The last joint of a small robot has a motor and an open reducer that must share one axis. We need the piece between them.

Datum: the motor's front face, distances toward the tool, millimetres. The reducer sits in a 57 bore in the wrist housing, whose floor is level with the datum; the motor lies behind that floor. The motor has a 30 pilot, 2.5 high, and two M4 screws on 46, at 45° and 225°, driven from behind. The reducer, 57 across, begins at 7. Four long M3 screws on 48, at 0° and every 90°, clamp reducer and adapter to the housing's floor.

The reducer's peak torque is 12 N m. Dust must not pass along the bore, and grease must not leak out. The motor's frame also has to be earthed to the housing through this piece. 200 a year.

Alignment comes first: the motor's shaft runs straight into the reducer, so the bore for the motor's pilot and the rim that fits the housing are turned in one chucking. The rim is 56.97 mm for the 57 bore, and the centre hole is 30.

I make it from 6061-T6 and leave it bare, because anodising or paint would insulate the motor from the housing.

The disc is 7 mm thick, filling the gap exactly. Two through-tapped M4 holes take the motor, and four 3.4 mm holes let the long screws pass. A groove 2.65 mm wide in the rim, 54 across its floor, takes a 2 mm O-ring. The space there is 1.5 mm deep, so the ring is squeezed by a quarter. Between that groove and the screw holes 1.3 mm of metal remains. The face against the reducer gets a film of sealant to keep the grease in.

The model, in CadQuery:

```python
"""Adapter. Centres motor 6 on its reducer, and seals the wrist with an O-ring. It stays bare, to carry the motor's earth to the wrist."""

import cadquery as cq

LEAD = 0.5
SLIDE_FIT = 0.03
CLEAR = {3: 3.4, 4: 4.5, 5: 5.5, 6: 6.6, 8: 8.4, 10: 11}
MOTOR_50 = dict(pilot=30, circle=46, screw=4, screws=2)
UNIT6 = dict(flange=57, circle=48, screw=3, screws=4)
ADAPTER_T = 7
O_RING = (54, 2, 2.65)


def adapter_profile():
    r, outer = MOTOR_50["pilot"] / 2, (UNIT6["flange"] - SLIDE_FIT) / 2
    return [(r + 0.3, 0), (outer - LEAD, 0), (outer, LEAD), (outer, ADAPTER_T - 0.3), (outer - 0.3, ADAPTER_T), (r + 0.3, ADAPTER_T), (r, ADAPTER_T - 0.3), (r, 0.3)]


# Its face against the reducer is sealed by a film of flange sealant, which is left off
seat, _, width = O_RING
groove = (
    cq.Workplane("XY", origin=(0, 0, ADAPTER_T / 2))
    .circle(UNIT6["flange"] / 2)
    .circle(seat / 2)
    .extrude(width / 2, both=True)
)
adapter = (
    cq.Workplane("XZ")
    .polyline(adapter_profile())
    .close()
    .revolve(360, (0, 0, 0), (0, 1, 0))
    .cut(groove)
    .faces(">Z")
    .workplane(origin=(0, 0, ADAPTER_T))
    .polarArray(UNIT6["circle"] / 2, 0, 360, UNIT6["screws"])
    .hole(CLEAR[UNIT6["screw"]])
    .faces(">Z")
    .workplane(origin=(0, 0, ADAPTER_T))
    .polarArray(MOTOR_50["circle"] / 2, 45, 360, MOTOR_50["screws"])
    .hole(MOTOR_50["screw"])
)

result = adapter
```
